Under the platen of a probe station, a toothed belt links four height screws in a U-shaped path. At two corners the belt's smooth back runs round an idler, and the belt must not wander off it. This is the wheel for that idler. Heights count from the underside of its bearing.

- Bearing: 608, 22 mm outside, 7 mm wide, on a fixed vertical post. The post has a 12 mm foot directly above the bearing.
- Belt: 6 mm wide, from +0.5 to +6.5 mm, its back 13 mm from the post's axis.
- The platen's underside is at +9 mm.
- A pulley 16 mm across has its axis 26 mm from the post's.
- The wheel must not slip down off its bearing.
- Belt pull: about 25 N, by hand, a few turns at a time.
- 120 a year, two in each station.

The bearing alone is 22 mm across and has no flanges, so a wheel goes round it. Its tread is 26 mm in diameter, which puts the belt's back where it belongs and leaves 2 mm of wall over the bearing.

Two flanges, 30 mm across and 1 mm thick, stand 7 mm apart, so the 6 mm belt has 0.5 mm on each side. The upper flange runs 1 mm below the platen, and the rims pass the nearby pulley by 3 mm.

The upper flange also reaches inward to a 19 mm hole. This lip lies on the bearing's outer ring, so the wheel hangs on it and can't slip down. It stays clear of the post's 12 mm foot, which stands still. The seat is bored to 21.99 mm for a light press, open from below.

6061 is ample for 25 N. Tread and seat are turned in one chucking, so the belt runs true. The wheel is then anodised clear, the seat masked.

CAD program (CadQuery, mm):

```python
"""Idler wheel. z from its bearing's underside; it hangs on the outer ring by its lip."""

import cadquery as cq

BEARING = {"608": (8, 22, 7, 12.5), "625": (5, 16, 5, 8.5), "F686": (6, 13, 5, 8), "6804": (20, 32, 7, 23.8)}
SEAT_GRIP = 0.01
IDLER_D, IDLER_FLANGE_D, IDLER_FLANGE_T, IDLER_LIP_D = 26, 30, 1, 19  # a flanged wheel on each idler's bearing keeps the belt in the pulleys' plane


def rod(d, z0, z1):
    return cq.Workplane("XY", origin=(0, 0, z0)).circle(d / 2).extrude(z1 - z0)


_, outside, width, _ = BEARING["608"]
wheel = rod(IDLER_D, 0, width)
for z in (-IDLER_FLANGE_T, width):
    wheel = wheel.union(rod(IDLER_FLANGE_D, z, z + IDLER_FLANGE_T))
wheel = wheel.cut(rod(outside - SEAT_GRIP, -IDLER_FLANGE_T, width))
wheel = wheel.cut(rod(IDLER_LIP_D, width, width + IDLER_FLANGE_T))

result = wheel
```
